- Holds a small gear motor in line with a lead screw, at the open end of a yoke. Screw thrust goes into the yoke's own bearings, not into this part.
- Datum: the screw's axis and the motor's front face.
- Motor: 28 mm across, 80 mm long, 0.31 kg; pilot 14 mm, 2 mm high; four M3 threads, 5 mm deep, on a 22 mm circle at 45°.
- Yoke: two legs with end faces 10 × 36 mm, centred 33 mm each side of the axis. Each has two M4 threads, 12 mm deep, 11 mm either side of its middle.
- Coupling: 19 mm across, starting 11 mm in front of the motor's face.
- Room: fixed arms stand 39 mm each side of the axis.
- Torque: 0.5 N m peak.
- Yearly need: 40.

The motor must be centred on the screw, while the load is only 0.5 N m and the motor's weight. A flat 6061 plate does it, milled to the yoke's outline of 76 × 36 mm, which leaves 1 mm to the arm at each side.

The 14 H7 bore takes the motor's pilot, with a lead-in on that side. Thickness is 6 mm. An M3 × 10 screw then reaches 4 mm into the motor's 5 mm thread, and its 3 mm head ends 2 mm short of the coupling.

Those heads lie on the yoke's side, so the motor goes onto the plate first. Four M4 screws then fix the plate from the motor's side, where their heads clear the 28 mm body. Their 4.5 mm holes let the plate shift 0.25 mm each way, so the bore alone doesn't centre the motor on the screw. At assembly, leave these four loose, clamp the coupling on both shafts, turn the lead screw a few times by hand with its axis upright, and tighten them once the plate has settled. Two 2.5 mm holes, 4 mm deep, are drilled in one long edge.

The model, in CadQuery:

```python
"""Yoke plate."""

import cadquery as cq

CLEARANCE = {3: 3.4, 4: 4.5}
LEAD_IN = 0.5
YOKE_HALF = 38
YOKE_H = 36
YOKE_PLATE_T = 6

part = (
    cq.Workplane("XY")
    .rect(2 * YOKE_HALF, YOKE_H)
    .extrude(YOKE_PLATE_T)
    .edges("|Z")
    .fillet(2)
)

# An H7 hole with its lead-in.
part = (
    part.faces(">Z")
    .workplane(origin=(0, 0, 0))
    .hole(14)
    .faces("<Z")
    .edges("%CIRCLE")
    .edges(cq.selectors.RadiusNthSelector(-1))
    .chamfer(LEAD_IN)
)

# Yoke screws and gear motor screws
part = (
    part.faces(">Z")
    .workplane(origin=(0, 0, 0))
    .rarray(2 * 33, 2 * 11, 2, 2)
    .hole(CLEARANCE[4])
    .faces(">Z")
    .workplane(origin=(0, 0, 0))
    .polarArray(22 / 2, 45, 360, 4)
    .hole(CLEARANCE[3])
)

# Blind holes in the front edge
front_holes = (
    cq.Workplane("XZ", origin=(0, -YOKE_H / 2, YOKE_PLATE_T / 2))
    .pushPoints([(-14, 0), (14, 0)])
    .circle(2.5 / 2)
    .extrude(-4)
)

result = part.cut(front_holes)
```
